- Stiffens a closing flap of a soft folding case. Two such flaps overlap under the case, and the same piece should serve both.
- Datum: middle of the flap.
- Leather, 0.5 mm thick, is glued over both faces and must lie smooth.
- The flat between the case's folds is 81 mm wide. Seams cross the flap 66 mm either side of the middle, and the needle must not hit this part.
- A disc magnet, 12 mm across and 2 mm thick, sits 29 mm to the left of the middle and 15 mm toward the front. It faces its twin in the other flap and must not make a bump.
- Dry indoor use, opened by hand many times a day.
- 100,000 a year.

The flap needs flat stiffness and nothing else, so a die-cut card does it. Card of 2 mm equals the magnet's thickness, so the disc ends flush with both faces and the leather lies smooth over it.

The magnet's hole is 12.2 mm, which leaves 0.1 mm all round for an easy drop-in and glue. It goes right through, so the cutting die makes it in the same stroke as the outline. Both flaps lie the same way round when the case is shut, so one hole position brings the two magnets face to face.

At 78 mm wide the board stops 1.5 mm short of the flap's fold, and the leather bends freely. At 127 mm long it ends 2.5 mm before each seam line.

CAD program (CadQuery, mm):

```python
"""Flap core."""

import cadquery as cq

CARD_T = 2
BOARD = (78, 127, 2)
MAGNET_HOLE = 12.2
MAGNET_AT = (-29, 15)


def panel(size, thickness):
    width, height, radius = size
    return (
        cq.Workplane("XY")
        .rect(width, height)
        .extrude(thickness)
        .edges("|Z")
        .fillet(radius)
    )


def make_case_core():
    return panel(BOARD, CARD_T)


result = (
    make_case_core()
    .faces(">Z")
    .workplane(origin=(0, 0, CARD_T))
    .pushPoints([MAGNET_AT])
    .hole(MAGNET_HOLE)
)
```
